- Job: fix a wheel rim and a sensor disc to a gearmotor's shaft on a small robot.
- Datum: outer face of the thrust washer on the gearbox, z outward along the shaft.
- Shaft: 6 mm, ending at z = 14.5. A flat, which leaves 5.5 mm of the diameter, runs over its last 12 mm. The washer is 10 mm in diameter.
- Disc: 1.5 mm thick, bore 9.2 mm. An optical sensor ends at z = 0.7 and must stay 0.7 to 0.8 mm from the disc's back. The disc's windows start at 13.5 mm radius.
- Rim: 2 mm web with its inner face at z = 12.5, bore 8.3 mm. Round the hub, rim and tyre reach back to z = 9, with a 32 mm bore.
- Disc and rim each have two 3.4 mm holes, 16 mm apart, for M3 x 6 screws. The disc's screws have button heads 1.65 mm high, which must pass a 12 mm gearbox boss that ends at z = -0.5.
- Loads: 0.25 N m, and 20 N across the shaft.
- The wheel must come off for service. Two a year.

The disc's gap to the sensor is the tight requirement, so the hub sets it, with only the disc's own thickness between. A 9 mm neck, 2.9 mm long, stops on the washer. Pushed home, it leaves the disc 0.7 mm from the sensor; eased out by 0.1 mm so that it runs free, 0.8 mm. That is the whole band, with nothing left for errors in the neck, the disc or the sensor's height. So first measure the disc's thickness and the sensor's height above the washer, turn the neck 0.70 to 0.73 mm longer than the two together, and set the hub with the shaft drawn out and a 0.75 mm feeler between disc and sensor. The neck also centres the disc.

Everything that must run true is round, so the hub is turned from 6061-T6, which holds small threads. An 8 mm pilot centres the rim.

The body is 22 mm in diameter, inside the disc's windows, and 9.5 mm long. Two M3 threads run right through it, 16 mm apart. Disc screws enter from one end and rim screws from the other, so two holes do the work of four. The screws take up 4.5 + 4 = 8.5 mm of the 9.5 mm, so they don't meet; longer ones would. At 0.25 N m each rim screw takes 250/16 = 16 N.

A radial M3 thread, 3 mm from the disc's seat, takes a set screw onto the shaft's flat.

The part in CadQuery (millimetres):

```python
"""Hub. Its neck centres the encoder disc; pushed home on the thrust washer, it leaves the disc 0.7 from the sensor.

z = 0 is the disc's seat, 2.9 from the neck's end, which stops on the brief's datum.
hub_z counts from the gearbox face, 6.5 behind that datum.
"""

import cadquery as cq

boss_h = 6
shaft_d = 6
end_play = 0.1
hub_z, hub_d, hub_length, pilot_d, pilot_h, hub_chamfer = 9.5, 22, 9.5, 8, 2.5, 0.4  # behind the rim
washer_t = 0.5
neck_d = 9
neck_h = hub_z - boss_h - washer_t - end_play
wheel_screws = [(-8, 0), (8, 0)]
set_screw_z = 3


def bore_line(d, z0, z1, lead):
    """A bore with a lead-in at each end, from its top to its bottom."""
    return [(d / 2 + lead, z1), (d / 2, z1 - lead), (d / 2, z0 + lead), (d / 2 + lead, z0)]


hub_profile = [
    (neck_d / 2 - 0.3, -neck_h),
    (neck_d / 2, 0.3 - neck_h),
    (neck_d / 2, 0),
    (hub_d / 2 - hub_chamfer, 0),
    (hub_d / 2, hub_chamfer),
    (hub_d / 2, hub_length - hub_chamfer),
    (hub_d / 2 - hub_chamfer, hub_length),
    (pilot_d / 2, hub_length),
    (pilot_d / 2, hub_length + pilot_h - 0.3),
    (pilot_d / 2 - 0.3, hub_length + pilot_h),
]

set_screw = cq.Workplane("ZX", origin=(0, 0, set_screw_z)).circle(3 / 2).extrude(hub_d)

hub = (
    cq.Workplane("XZ")
    .polyline(hub_profile + bore_line(shaft_d, -neck_h, hub_length + pilot_h, 0.3))
    .close()
    .revolve(360, (0, 0, 0), (0, 1, 0))
    .copyWorkplane(cq.Workplane("XY", origin=(0, 0, hub_length)))
    .pushPoints(wheel_screws)
    .hole(3)
    .cut(set_screw)
)

result = hub
```
